A robot's upper arm is open on both sides, with a belt drive behind one opening and cables behind the other; each needs a lid that keeps out water jets (IP65). Both rims are the same oval: R47.5 about the elbow axis and R49.5 about a point 141 mm along the arm, joined by R1200 flanks. Measured from the elbow axis along and across the arm, M4 threads lie at (-42.5, 0), (0, ±42.5), (69, ±45.6), (136, ±44.8) and (185.5, 0). A gasket takes up 1 mm. On the belt side a shaft end stands 14.3 mm above the rim on the elbow axis, and a 41 mm pulley stands 8.7 mm above it at 140 mm. The robot's shoulder passes 5 mm outside the oval's lower end. We need 2,000 a year.

Because the oval is symmetrical about its long axis, one cover turned over fits either side. One mould then makes all 2,000, so I shape the cover for the worse side, the belt drive.

The shaft end sets the height. The face is crowned across the arm at R160 and stands 18.5 mm high on its centre line. With a wall of 2.6 mm and the gasket below, there is 16.9 mm of room above the rim, 2.6 mm more than the shaft needs. The crown also stiffens a long, thin face.

The walls start on the rim's outline and lean inward, so the shoulder keeps its gap and the part leaves a two-plate mould without slides. Eight notches sink the screw heads onto 3 mm seats, with 5.5 mm holes for shoulder screws that stop on the casting. The material is PC-ABS V0, painted. Two long strips are recessed 1.5 mm into the face.

CAD program (FreeCAD, mm):

```python
"""Arm cover. x runs along the arm from the elbow axis; z = 0 is the cover's underside, 1 mm above the arm's rim."""

import math
import FreeCAD as App
import Part
from FreeCAD import Vector

DRAFT = 1.2  # degrees, along z, the way the mould opens
SLOPE = math.tan(math.radians(DRAFT))
CLEAR = {2: 2.4, 3: 3.4, 4: 4.5, 5: 5.5}
HEAD = {2: (3.8, 1.5), 3: (5.5, 2.5), 4: (7, 3), 5: (8.5, 4)}  # ISO 4762: diameter, key
STEPPED = {3: (4, 4, 1.8, 2), 4: (5, 6, 2.8, 2.5)}  # low head shoulder screws: shoulder, thread length, head height, key
ARM_LENGTH = 141
ARM_TOP_R = 47.5
ARM_LOW_R = 49.5
ARM_BULGE = 1200
COVER_WALL, COVER_SEAT, COVER_SCREW, SCREW_INSET, LIP, RECESS, COVER_EDGE = 2.6, 3, 4, 5, 1.5, 1.5, 2
COVER_FILLET = COVER_WALL / 2  # inside, where a cover's face meets its wall and its recessed strips
ARM_COVER, ARM_CROWN = (18.5, 12), 160
Z = Vector(0, 0, 1)


def outline(circles, inset=0.0, z=0.0):
    """The closed line that runs anticlockwise round circles (x, y, r); r = 0 is a sharp corner."""
    normals = []
    for (x, y, r), (u, v, s) in zip(circles, circles[1:] + circles[:1]):
        a = math.atan2(v - y, u - x) - math.acos(max(-1, min(1, round((r - s) / math.hypot(u - x, v - y), 12))))
        normals.append(Vector(math.cos(a), math.sin(a), 0))
    arcs = []
    for k, (x, y, r) in enumerate(circles):
        a, b = normals[k - 1], normals[k]
        centre, kept = Vector(x, y, z), r - inset
        if r == 0:
            centre, kept = centre + (a + b) * (-inset / (1 + a.dot(b))), 0
        turn = (math.atan2(b.y, b.x) - math.atan2(a.y, a.x)) % math.tau
        middle = App.Rotation(Z, math.degrees(turn / 2)).multVec(a)
        arcs.append([centre + n * kept for n in (a, middle, b)])
    edges = []
    for (a, middle, b), (c, _, _) in zip(arcs, arcs[1:] + arcs[:1]):
        if a.distanceToPoint(b) > 1e-6:
            edges.append(Part.Arc(a, middle, b).toShape())
        if b.distanceToPoint(c) > 1e-6:
            edges.append(Part.LineSegment(b, c).toShape())
    return Part.Wire(edges)


def blend(a, b, r):
    """The circle of radius r that carries an outline smoothly from circle a to circle b."""
    p, q, d = abs(r - a[2]), abs(r - b[2]), math.dist(a[:2], b[:2])
    turn = math.atan2(b[1] - a[1], b[0] - a[0]) + math.acos((p * p + d * d - q * q) / (2 * p * d))
    return a[0] + p * math.cos(turn), a[1] + p * math.sin(turn), r


def oval(length, first, second, bulge):
    a, b = (0, 0, first), (length, 0, second)
    return [a, blend(a, b, bulge), b, blend(b, a, bulge)]


def slab(circles, levels):
    """The solid through an outline at several (height, inset)."""
    return Part.makeLoft([outline(circles, inset, h) for h, inset in levels], True, True)


def pairs(points):
    return [(x, side * y) for x, y in points for side in (-1, 1)]


def flank(circle, inset, x):
    """The point at x on a long arc of an outline, inset from it."""
    reach = circle[2] - inset
    return x, circle[1] - math.copysign(math.sqrt(reach**2 - (x - circle[0]) ** 2), circle[1])


ARM_OVAL = oval(ARM_LENGTH, ARM_TOP_R, ARM_LOW_R, ARM_BULGE)
ARM_HOLES = [(SCREW_INSET - ARM_TOP_R, 0), (ARM_LENGTH + ARM_LOW_R - SCREW_INSET, 0)]
ARM_HOLES += pairs([(0, ARM_TOP_R - SCREW_INSET), flank(ARM_OVAL[1], SCREW_INSET, 69), flank(ARM_OVAL[1], SCREW_INSET, 136)])


def leaning(depth, inset):
    """(height, inset) of a wall that rises from an upright lip and leans in."""
    return [(0, 0), (LIP, LIP * 2 * SLOPE), (depth, inset)]


def hollowed(levels):
    """The same levels, one wall further in."""
    slopes = [math.atan2(h1 - h0, i1 - i0) for (h0, i0), (h1, i1) in zip(levels, levels[1:])] + [0]
    rows = [(-1, (COVER_WALL - math.cos(slopes[0])) / math.sin(slopes[0]))]
    for (h, inset), a, b in zip(levels[1:], slopes, slopes[1:]):
        reach = COVER_WALL / math.cos((a - b) / 2)
        rows.append((h - reach * math.cos((a + b) / 2), inset + reach * math.sin((a + b) / 2)))
    return rows


def top_edges(shape):
    return max(shape.Faces, key=lambda face: face.CenterOfMass.z).Edges


def ceiling_edges(room):
    """Round the top of a cover's room, and where the sunk strips run out through its long walls."""
    top = top_edges(room)
    ends = []
    for edge in room.Edges:
        c = edge.CenterOfMass
        if 0 < c.x < ARM_LENGTH and abs(c.y) > 38 and c.z > 5 and not any(edge.isSame(t) for t in top):
            ends.append(edge)
    return top + ends


def notch(x, y, r0, r1, z0, z1):
    """A drafted notch for a screw head; its seam faces outwards, where the notch is open."""
    cone = Part.makeCone(r0, r1, z1 - z0, Vector(x, y, z0))
    outwards = math.atan2(y, x - min(max(x, 0), ARM_LENGTH))
    cone.rotate(Vector(x, y, 0), Z, math.degrees(outwards))
    return cone


def notched(body, room, holes, screw):
    """Outside and room of a cover whose screw heads sit in notches."""
    r, top = HEAD[screw][0] / 2 + 0.5, 60
    d = CLEAR[STEPPED[screw][0]]
    outside = body.cut([notch(x, y, r, r + top * SLOPE, COVER_SEAT, top) for x, y in holes])
    outside = outside.cut([Part.makeCylinder(d / 2, COVER_SEAT + 2, Vector(x, y, -1)) for x, y in holes])
    inside = room.cut([notch(x, y, r + 1.9, r + 2 + top * SLOPE, -2, top) for x, y in holes])
    return outside, inside


ARM_STRIPS = [[(0, 54, 0), (27, 37, 8), (109, 37, 8), (136, 54, 0)], [(136, -54, 0), (109, -37, 8), (27, -37, 8), (0, -54, 0)]]


def crown(drop):
    cylinder = Part.makeCylinder(ARM_CROWN - drop, 290, Vector(0, 0, -70))
    cylinder.rotate(Vector(0, 0, 0), Vector(0, 1, 0), 90)
    cylinder.translate(Vector(0, 0, ARM_COVER[0] - ARM_CROWN))
    return cylinder


def arm_cover():
    levels = leaning(ARM_COVER[0] + 5, ARM_COVER[1] + 3.5)
    body = slab(ARM_OVAL, levels).common(crown(0))
    body = body.makeFillet(COVER_EDGE, top_edges(body))
    body = body.cut([slab(strip, [(6, 2), (20, -1)]).cut(crown(RECESS)) for strip in ARM_STRIPS])

    room = slab(ARM_OVAL, hollowed(levels)).common(crown(COVER_WALL))
    room = room.cut([slab(strip, [(4, 2), (20, -5)]).cut(crown(RECESS + COVER_WALL)) for strip in ARM_STRIPS])
    room = room.makeFillet(COVER_FILLET, ceiling_edges(room))
    return notched(body, room, ARM_HOLES, COVER_SCREW)


def make_arm_cover():
    outside, inside = arm_cover()
    return outside.cut(inside)


result = make_arm_cover()
Part.show(result)
```
